This plate carries the ball rail on which both jaws of a small gripper run. Datum: centre of its underside, x along the rail, z up.

Below, it rests on a pad 25 x 9.6 mm and is held by M2 screws through the rail at x ±7.5. Two pulley axles, 3.97 mm across, come up from below at x ±22.5 and locate it; they end at z 2.9. On top, at z 3.2, lies a rail 60 mm long and 5 mm wide, which must be held square to one side. The carriages are 12 mm wide and pass 1 mm above the rail's base.

A jaw arm passes through the plate's level on each side. At -y it occupies y -6.6 outward and sweeps x -0.5 to 14.8; at +y the same, turned by half a turn. The surrounding cavity is 63.5 x 21 mm with R6.5 corners. Each jaw may carry 20 N. Quantity: 500 a year.

The rail must lie straight and square to the axles, so its seat, its lands and all holes are milled in one set-up, in 6061, then anodised.

Four lands locate the rail, two each side at x ±19. They stand 5.1 mm apart, and the rail is pushed against one pair while its screws are tightened, so the 0.1 mm of play does no harm. They are 0.6 mm high and pass 0.4 mm under the carriages.

Each arm gets an open notch 17.5 mm long, cut in to 5.6 mm from the centreline. That leaves about 1 mm round the arm's sweep and still 11.2 mm of plate where the notches overlap, more than twice the rail's width. The plate measures 62 x 20 mm, so it clears the cavity by 0.75 mm at the ends and 0.5 mm at the sides. The axle holes are 4 mm, close on the axles; the M2 holes are 2.4 mm.

CAD program (build123d, mm):

```python
"""Bridge plate."""

from build123d import *

M2_CLEAR = 2.4
EDGE = 0.2
POST_PITCH = 45.0
POST_X = POST_PITCH / 2
PLATE_L, PLATE_W, PLATE_T, PLATE_R, PLATE_CHAMFER = 62.0, 20.0, 3.2, 6.5, 0.3
NOTCH_FROM, NOTCH_TO, NOTCH_Y, NOTCH_R, NOTCH_MOUTH_R = -1.5, 16.0, 5.6, 1.3, 0.6
LAND_X, LAND_L, LAND_W, LAND_H = 19.0, 10.0, 1.5, 0.6  # four lands locate the rail
REGISTER_PLAY = 0.1  # of the rail between its lands
RAIL_W = 5.0
RAIL_PITCH = 15.0
BEARING_BORE = 4.0
ON_BASE = (Align.CENTER, Align.CENTER, Align.MIN)

with BuildPart() as plate:
    with BuildSketch() as plan:
        RectangleRounded(PLATE_L, PLATE_W, PLATE_R)
        with PolarLocations(0, 2):
            with Locations(((NOTCH_FROM + NOTCH_TO) / 2, -NOTCH_Y - PLATE_W / 2)):
                RectangleRounded(NOTCH_TO - NOTCH_FROM, PLATE_W, NOTCH_R, mode=Mode.SUBTRACT)
        rows = plan.vertices().filter_by_position(Axis.X, -POST_X, POST_X).group_by(Axis.Y)
        fillet(rows[0] + rows[-1], NOTCH_MOUTH_R)
    extrude(amount=PLATE_T)
    chamfer(plate.edges().group_by(Axis.Z)[-1], PLATE_CHAMFER)
    with Locations((0, 0, PLATE_T)):
        with GridLocations(2 * LAND_X, RAIL_W + REGISTER_PLAY + LAND_W, 2, 2):
            Box(LAND_L, LAND_W, LAND_H, align=ON_BASE)
    with GridLocations(RAIL_PITCH, 0, 2, 1):
        Hole(M2_CLEAR / 2)
    with Locations(Rot(180, 0, 0)):
        with GridLocations(POST_PITCH, 0, 2, 1):
            CounterSinkHole(BEARING_BORE / 2, BEARING_BORE / 2 + EDGE, PLATE_T, 90)  # the axles locate the plate

result = plate.part
```
